Oil goes into a machine table's gear housing through an M24 x 3 thread in its top, which is also used for a hoist ring when the table is craned. The piece that closes it sits in a flat-bottomed recess, 76 across and 6 deep, with 46 mm of thread below and a sealing ring of 24 x 29 x 2 on the recess's floor. It must not stand above the housing's top, where coolant and chips lie, and has to come out with common hand tools; 20 a year.

The ring takes 2 of the recess's 6 mm, so the head can be 4 thick and lie flush. I make it 75 across, so that it fills the recess and chips can't pack round it. With so thin a head there is no room for an outside hexagon. A 12 mm hexagon socket goes 8 deep, on into the threaded neck, where 2.8 mm of wall is left at its corners. Four 9 mm holes on a 52 circle take a face spanner if the plug is stuck; they lie outside the sealing ring and can't leak.

The shank is 26 long. A relief of 5 under the head lets the thread run out and the head pull down flat on its ring. It is turned from C45, the socket is broached, and the plug is tumbled and painted.

The model, in build123d:

```python
"""Filler plug."""

import math
from typing import NamedTuple
from build123d import *

FILLER_D = 75
HOIST_M = 24
PITCH = {3: 0.5, 4: 0.7, 5: 0.8, 6: 1, 8: 1.25, 10: 1.5, 12: 1.75, 16: 2, 20: 2.5, 24: 3}
DOWN = (0, 0, -1)


class Holes(NamedTuple):
    """A pattern of like holes: their mouths, the way into the metal (None: toward the Z axis), the drill and its depth. edge: the chamfer of a counterbore's mouth."""
    at: list
    way: tuple
    d: float
    depth: float
    through: bool = False
    flat: bool = False
    ream: bool = False
    tap: float = 0
    pitch: float = 0
    thread: float = 0
    bore: float = 0
    sunk: float = 0
    sink: float = 0
    edge: float = 0

    def ways(self):
        return [Vector(self.way or (-x, -y, 0)).normalized() for x, y, _ in self.at]

    def seats(self):
        """Where a screw's head bears, with Z out of the hole."""
        return [Location(Plane(Vector(p) + way * self.sunk, z_dir=-way)) for p, way in zip(self.at, self.ways())]


def polar(r, angle):
    return r * math.cos(math.radians(angle)), r * math.sin(math.radians(angle))


def circle(d, count, start=0, centre=(0, 0)):
    return [(centre[0] + x, centre[1] + y) for x, y in (polar(d / 2, start + 360 * k / count) for k in range(count))]


def on_z(points, z):
    return [(x, y, z) for x, y in points]


def bevelled(profile):
    """The corners of a profile; a third number chamfers that corner."""
    out = []
    for before, corner, after in zip(profile[-1:] + profile[:-1], profile, profile[1:] + profile[:1]):
        if len(corner) == 2:
            out.append(corner)
            continue
        for other in (before, after):
            share = corner[2] / math.dist(corner[:2], other[:2])
            out.append((corner[0] + (other[0] - corner[0]) * share, corner[1] + (other[1] - corner[1]) * share))
    return out


def half_section(profile):
    with BuildSketch(Plane.XZ) as section:
        with BuildLine():
            Polyline(*bevelled(profile), close=True)
        make_face()
    return section.sketch


def drill(*patterns):
    for h in patterns:
        r, end = h.d / 2, -h.depth - (0.5 if h.through else 0)
        profile = [(0, 0)] + ([(h.bore / 2 + h.edge, 0)] if h.edge else []) + ([(h.bore / 2, -h.edge), (h.bore / 2, -h.sunk)] if h.bore else [])
        mouth = (h.tap or h.d) / 2
        profile += [(h.sink / 2, 0), (mouth, mouth - h.sink / 2)] if h.sink and not h.bore else [(mouth, -h.sunk)]
        if h.tap and h.through:
            r = mouth
        elif h.tap:
            profile += [(mouth, -h.thread), (r, -h.thread)]
        profile += [(r, end), (0, end - (0 if h.through or h.flat else 0.3 * h.d))]
        tool = Solid.revolve(half_section(profile).face(), 360, Axis.Z)
        add([Plane(p, z_dir=-way).location * tool for p, way in zip(h.at, h.ways())], mode=Mode.SUBTRACT)


def hexagon(across, z0, z1, mode=Mode.ADD):
    with BuildSketch(Plane.XY.offset(z0)) as sketch:
        RegularPolygon(across / 2, 6, major_radius=False)
    extrude(sketch.sketch, amount=z1 - z0, mode=mode)


def ring(r0, r1, z0, z1):
    return [(r0, z0), (r1, z0), (r1, z1), (r0, z1)]


FILLER_H = 4
FILLER_THREAD, FILLER_L, FILLER_KEY, FILLER_SOCKET = (HOIST_M, PITCH[HOIST_M]), 26, 12, 8
FILLER_BLANK = [(0, -FILLER_L), (FILLER_THREAD[0] / 2, -FILLER_L, 2), (FILLER_THREAD[0] / 2, 0), (FILLER_D / 2, 0), (FILLER_D / 2, FILLER_H, 1), (0, FILLER_H)]
FILLER_RELIEF, FILLER_NECK_R = (-5, 0), 9.8
FILLER_PILOT = Holes([(0, 0, FILLER_H)], DOWN, FILLER_KEY, FILLER_SOCKET + 3)
FILLER_SPANNER = Holes(on_z(circle(52, 4), FILLER_H), DOWN, 9, FILLER_H, True)  # for a face spanner

with BuildPart() as plug:
    revolve(half_section(FILLER_BLANK), Axis.Z)
    revolve(half_section(ring(FILLER_NECK_R, FILLER_D / 2, *FILLER_RELIEF)), Axis.Z, mode=Mode.SUBTRACT)
    drill(FILLER_PILOT, FILLER_SPANNER)
    hexagon(FILLER_KEY + 0.2, FILLER_H - FILLER_SOCKET, FILLER_H, Mode.SUBTRACT)

result = plug.part
```
